We need the link between a pipe fitting and a vacuum valve on a machine's suction line. The valve should sit as close to the fitting as it can, because its hose needs the room beyond.

Both neighbours have a plain socket for 50 mm pipe, 30 mm deep and 50.06 mm inside. The sockets face each other on one axis. The valve is aluminium. The fitting is PVC. Measure from the floor of its socket. The flow passage in both neighbours is 42 mm.

Inside is a vacuum of up to 0.9 bar, with some fine wood dust. The joint must be airtight and need never come apart. The valve has no other support. Someone may lean on its far end, 160 mm beyond the floor of the valve's socket, with 200 N across the axis. Two per machine, so 300 a year.

Plain pipe already fits both sockets, so the piece is a length of 50 mm PVC pipe, sawn square and chamfered outside at both ends. PVC can be cemented to the fitting and glued into the valve's socket, which makes both joints tight for good. The valve's end takes epoxy, since PVC cement does not bond to aluminium. Each end has an outside chamfer of 15°, 3 mm long: with only 0.03 mm of room all round, a sharp edge would scrape the cement and the epoxy off the socket walls, and the joints could leak. The chamfer takes 0.8 mm off the wall at the tip and leaves 27 mm of full diameter to bond in each socket. The 4 mm wall leaves a 42 mm bore that matches the passage on both sides, with no step to collect dust.

Length is the only real choice. Two sockets take 30 mm each. I add 4 mm, which gives 64 mm. The pipe then reaches both socket floors before the two mouths can touch, and the valve still sits close.

Leaning on the valve bends the pipe at the fitting's mouth, 34 + 160 = 194 mm from the load. That is 39 N m, or 39,000 / 6,160 = 6.3 N/mm² in the pipe, well below PVC's strength of about 45. The vacuum adds less than 1 N/mm².

The part in OpenSCAD (millimetres):

```openscad
// Short nipple.

$fn = 96;

branch_d = 50;
branch_wall = 4;
nipple = 64;
chamfer = [3, 0.8];  // length and depth: 15 degrees

// Chamfered outside at both ends, so that it doesn't scrape the adhesive off its sockets.
module pipe(d, wall, length) {
    r = d / 2;
    long = chamfer[0];
    deep = chamfer[1];
    rotate_extrude()
        polygon([
            [r - wall, 0], [r - deep, 0], [r, long],
            [r, length - long], [r - deep, length], [r - wall, length]
        ]);
}

pipe(branch_d, branch_wall, nipple);
```
